This arm lets one drive wheel of a delivery robot follow the floor. All places are from its pivot axis. There a 12 mm pin crosses two cheeks 32.5 mm apart, in two plain bushes 14 mm outside with 1 mm flanges; the block between the cheeks lies 16 mm below. The wheel's axle, 16.8 mm round with flats 14 mm apart above and below, is centred 120 mm behind and 4.5 mm above, and must drop out downward. A loose plate, 44 mm long with two 6.6 mm holes 30 mm apart, presses on its lower flat. A spring 27 mm across bears 165 mm behind and 6 mm above, round a fixed 10 mm rod, where rubber stops end a swing of 4.8° each way. The tyre runs 54 mm to one side, with up to 370 N on it and 12 N m of motor torque. Yearly need: 6,000.

I make the arm 30 mm wide, which leaves 0.5 mm of play between the cheeks once both flanges are in. The main body is 35 mm high, as the offset tyre twists it with 370 × 0.054 = 20 N m on the way to the bushes.

The axle sits in a 17 mm slot, open below, with its upper flat against the roof; the flats carry the motor's torque. The face for the plate stands 0.4 mm clear of it, so its two M6 screws press on the axle and not on the arm.

Over the slot 11.5 mm is left. At a stop the tail takes 370 × 120 / 165 = 269 N, 45 mm from the axle: 12.1 N m on 30 × 11.5² / 6 = 661 mm³, or 18 MPa, and 36 MPa if the motor's 12 N m adds to it. The plate's screws bend it harder: at 6 N m each pulls with about 6 / (0.2 × 0.006) = 5,000 N, 15 mm from the axle's middle, which makes up to 75 N m, or 113 MPa. Together that is some 150 MPa. The tail itself is 8.1 mm thick, with a 14 mm hole that clears the rod.

6061-T6 yields at 240 MPa, 1.6 times that, so it does, and it mills fast. Seats, threads and bore need cuts from above, below and the side.

The model, in build123d:

```python
"""Carrier. x = 0 is the middle of its width and z = 0 the floor; the pivot axis lies at y = -90, z = 78, and +y runs behind it."""

import math
from build123d import *

SIDES = (1, -1)  # for the two ends of the bore, and the two screws
AXLE_Y = 30  # the wheel's axle
WHEEL_D = 165
AXLE_Z = WHEEL_D / 2
PIVOT_Y = -90
PIVOT_Z = 78
CARRIER_T, CARRIER_LOW, CARRIER_TOP, CARRIER_NOSE, CARRIER_TAIL = 30, 66, 101, -102, 90
BUSH_OD = 14
ROD_Y = 75
ROD_HOLE = 14
SPRING_SEAT = 84
SPRING_STEP = 58
CAP_L = 44
CAP_SCREW_DY = 15
AXLE_STUB = 16.8
AXLE_FLATS = 14
CAP_SEAT = AXLE_Z - AXLE_FLATS / 2
DOWN = (Align.CENTER, Align.CENTER, Align.MAX)


def outline(corners, inset=0):
    """A face through corners (u, v) or (u, v, radius), listed anticlockwise, and set in by inset."""
    points, edges, arcs = [Vector(*c[:2]) for c in corners], [], []
    for k, (corner, p) in enumerate(zip(corners, points)):
        a, b = (p - points[k - 1]).normalized(), (points[(k + 1) % len(points)] - p).normalized()
        turn = math.atan2(a.cross(b).Z, a.dot(b))
        inward = Vector(-a.Y - b.Y, a.X + b.X).normalized()
        p += inward * (inset / math.cos(turn / 2))
        r = max(corner[2] - inset * math.copysign(1, turn), 0) if len(corner) > 2 else 0
        run = r * abs(math.tan(turn / 2))
        arcs.append((p - a * run, p + inward * math.copysign(r / math.cos(turn / 2) - r, turn), p + b * run))
    for arc, after in zip(arcs, arcs[1:] + arcs[:1]):
        if (arc[0] - arc[2]).length > 1e-6:
            edges.append(Edge.make_three_point_arc(*arc))
        if (arc[2] - after[0]).length > 1e-6:
            edges.append(Edge.make_line(arc[2], after[0]))
    return Face(Wire(edges))


def disc(u, v, d):
    return Face(Wire.make_circle(d / 2, Plane((u, v, 0))))


def pad(face, axis, start, end, lean=0):
    """The face, drawn in the two other coordinates, from start to end along x, y or z; its sides lean in by that angle on the way."""
    plane = {"x": Plane.YZ.offset(start), "y": Plane.XZ.offset(-start), "z": Plane.XY.offset(start)}[axis]
    way = Vector(*[float(axis == name) for name in "xyz"]) * (end - start)
    solid = Solid.extrude(plane * face, way)
    if not lean:
        return solid
    walls = [f for f in solid.faces() if abs(f.normal_at().dot(way)) < 1e-6]
    return solid.draft(walls, Plane(plane.origin, z_dir=way), lean)


def peg(u, v, d, axis, start, end, lean=0):
    return pad(disc(u, v, d), axis, start, end, lean)


def turned(profile):
    """The solid of a half section (radius, z) about z."""
    return Solid.revolve(Face(Wire.make_polygon([(r, 0, z) for r, z in profile])), 360, Axis.Z)


def facing(at, way, x_dir=None):
    """The place of a part whose own z points that way."""
    return Plane(at, x_dir=x_dir, z_dir=way).location


LEAD_IN = 0.5
CAP_GAP, CAP_TAP, CAP_DRILL = 0.4, 14, 19  # the cap stands clear of the carrier, so that its screws (6 N m) press it on the axle's flat
CAP_ROOM, AXLE_ROOM = CAP_L + 1, AXLE_STUB + 0.2
CARRIER_STEP = CAP_SEAT + CAP_GAP

half = CARRIER_T / 2
side = [(CARRIER_NOSE, CARRIER_LOW), (AXLE_Y - CAP_ROOM / 2, CARRIER_LOW), (AXLE_Y - CAP_ROOM / 2, CARRIER_STEP), (CARRIER_TAIL, CARRIER_STEP),
        (CARRIER_TAIL, SPRING_SEAT), (SPRING_STEP, SPRING_SEAT), (SPRING_STEP, CARRIER_TOP), (CARRIER_NOSE, CARRIER_TOP)]
with BuildPart() as carrier:
    add(pad(outline(side), "x", -half, half))
    with Locations((0, AXLE_Y, AXLE_Z + AXLE_FLATS / 2)):
        Box(CARRIER_T, AXLE_ROOM, 50, align=DOWN, mode=Mode.SUBTRACT)
    with Locations(*[facing((s * half, PIVOT_Y, PIVOT_Z), (s, 0, 0)) for s in SIDES]):
        CounterSinkHole(BUSH_OD / 2, BUSH_OD / 2 + LEAD_IN, half, 90)
    add(peg(0, ROD_Y, ROD_HOLE, "z", CARRIER_STEP, SPRING_SEAT), mode=Mode.SUBTRACT)
    with Locations(*[(0, AXLE_Y + s * CAP_SCREW_DY, CARRIER_STEP) for s in SIDES]):
        add(turned([(0, 0), (3.4, 0), (3, 0.4), (3, CAP_TAP), (2.5, CAP_TAP), (2.5, CAP_DRILL - 1.5), (0, CAP_DRILL)]), mode=Mode.SUBTRACT)

result = carrier.part
```
